When a drone's side arm is folded for transport, its tube hangs upright beside the belly plate. This part keeps it from swinging out.

Positions run outward from the inner of two holes in the plate.
- Belly plate: 2.5 mm aluminium; the part lies against its underside. Holes of 5.5 mm at 0 and 32 mm, both on the arm's centre line.
- Arm tube: 50 mm across, anodised, vertical, axis at 141 mm. It swings in from outside, along the centre line.
- A 10° tilt of the trailer pulls the tube outward with 30 N. The part must hold clearly more, yet let one person push the arm in and pull it out without tools.
- It must not scratch the tube.
- Outdoor use, 120 a year.

One person has to work it by hand, so I use a snap fork with no moving pieces. Printed PA12 bends without cracking, is kind to anodising and needs no tool for 120 a year.

The seat is 50.2 mm wide and the throat 45, so each jaw springs 2.5 mm as the tube passes. Short jaws would strain too much. A window and a 3 mm slit therefore split the body back from the seat, which makes each jaw a spring about 92 mm long and 15 deep at its root. Its strain is 3 × 15 × 2.5 / (2 × 92²) = 0.7 %.

The pull-out force is estimated at 60 N, twice what the tilt asks; a sample must confirm it. The mouth flares outward to guide the tube in. The fork is 15 mm thick, and two 5.5 mm holes take screws through the plate.

CAD program (OpenSCAD, mm):

```openscad
// Arm clip. A nylon fork that takes a folded side arm; each jaw springs 2.5 aside, and about 60 N pull the tube out.
//
// x runs outward from the drone's middle: the plate's inner hole is at x = 150, the tube's axis at x = 291. The face at z = 15 lies against the plate.

$fn = 96;

CLEARANCE_5 = 5.5;
ARM_REACH = 905;
SIDE_MOTOR_X = 1155;
HINGE_Z = -41;
TUBE_D = 50;
CLIP_T = 15;
CLIP_X = 135;
CLIP_R = 35;
CLIP_MOUTH = 45;
CLIP_TIP = 30;
CLIP_W = 48;
CLIP_SCREWS = [150, 182];
CLIP_WINDOW = [226, 44, 18];
CLIP_AXIS = SIDE_MOTOR_X - ARM_REACH - HINGE_Z;
CLIP_SLIT = 3;
CLIP_RELIEF = [3, 11];

// Starts at x = 0, centred on y
module rounded_rectangle(length, width, r) {
    offset(r = r) offset(delta = -r)
        translate([0, -width / 2]) square([length, width]);
}

module slot(length, width) {
    hull()
        for (side = [-1, 1])
            translate([side * (length - width) / 2, 0]) circle(d = width);
}

module outline() {
    difference() {
        union() {
            translate([CLIP_X, 0])
                rounded_rectangle(CLIP_AXIS - CLIP_X, CLIP_W, 8);
            translate([CLIP_AXIS, 0]) {
                circle(CLIP_R);
                rounded_rectangle(CLIP_TIP, 2 * CLIP_R - 2, 3);
            }
        }

        translate([CLIP_AXIS, 0]) {
            circle(TUBE_D / 2 + 0.1);
            polygon([
                [0, -CLIP_MOUTH / 2],
                [16, -CLIP_MOUTH / 2],
                [CLIP_R + 1, -CLIP_R + 5],
                [CLIP_R + 1, CLIP_R - 5],
                [16, CLIP_MOUTH / 2],
                [0, CLIP_MOUTH / 2]
            ]);
        }

        translate([CLIP_WINDOW[0], 0]) {
            slot(CLIP_WINDOW[1], CLIP_WINDOW[2]);
            translate([0, -CLIP_SLIT / 2])
                square([CLIP_AXIS - CLIP_WINDOW[0], CLIP_SLIT]);
        }

        translate([CLIP_AXIS - TUBE_D / 2, 0])
            square(CLIP_RELIEF, center = true);

        for (x = CLIP_SCREWS)
            translate([x, 0]) circle(d = CLEARANCE_5);
    }
}

linear_extrude(height = CLIP_T) outline();
```
